Inside each flat oil tube of an engine oil cooler, an insert has to stir the hot oil and keep the tube's flat walls from bulging at pressure peaks of 10 bar. The aluminium tube is 273 mm long with 0.5 mm walls and carries braze filler in its bore, which is finally 47 x 2.5 mm with half-round sides; the tube arrives 0.2 mm higher and is rolled down once the insert is in. Measured from either tube end, a header floor grips the tube from 1 to 5 mm, the tube must be tied up to that floor, and 120,000 inserts are needed a year.

The insert must let oil through lengthwise and still join the two flats, so I fold 3003 foil into a square wave and braze every crest to the tube. It is 2.5 mm high, the bore's final height, so sizing the tube closes it onto the crests.

The walls are 0.2 thick and 2.5 apart. At 1 MPa each pulls with 1 × 2.5 / 0.2 = 12.5 MPa, which soft foil carries easily. Eighteen walls make it 42.7 wide, inside the bore's 44.5 mm flat.

The foil is lanced into 33 strips of 8 mm, every second one moved half a pitch. Each new edge cuts into the slow oil layer that grew along the wall before it.

At 264 mm long, it ends 4.5 mm from each tube end. That is inside the header floor's thickness, so no length of free tube is left untied.

The part in FreeCAD (millimetres):

```python
"""Turbulator. It runs along y from its own end: the tube's end lies at y = -4.5, and the bore's lower flat at z = 0."""

import FreeCAD as App
import Part
from FreeCAD import Vector

TUBE_H = 3.5
TUBE_WALL = 0.5
TURB_T, TURB_PITCH, TURB_WALLS, TURB_L, TURB_STRIPS = 0.2, 2.5, 18, 264, 33
TURB_H = TUBE_H - 2 * TUBE_WALL


def folded(walls, pitch, height, thickness, length, shift=0):
    """Foil folded to a square wave along x, with its first crest on top."""
    upper, lower = [], []
    for i in range(-1, walls + 1):
        x, way = i * pitch + shift, -1 if i % 2 else 1
        upper += [Vector(x - way * thickness / 2, 0, z) for z in (thickness, height)[::way]]
        lower += [Vector(x + way * thickness / 2, 0, z) for z in (0, height - thickness)[::way]]
    window = Part.makeBox(
        (walls - 1) * pitch + thickness,
        length,
        4 * height,
        Vector(-thickness / 2, 0, -2 * height),
    )
    outline = Part.makePolygon(lower + upper[::-1] + lower[:1])
    foil = Part.Face(outline).extrude(Vector(0, length, 0))
    return foil.common(window).Solids[0]


walls = TURB_WALLS
pitch = TURB_PITCH
height = TURB_H
thickness = TURB_T
length = TURB_L
strips = TURB_STRIPS

strip = length / strips
waves = [folded(walls, pitch, height, thickness, strip, shift) for shift in (0, pitch / 2)]
parts = [waves[i % 2].translated(Vector(0, i * strip, 0)) for i in range(strips)]
fin = parts[0].multiFuse(parts[1:]).removeSplitter()

result = fin
Part.show(result)
```
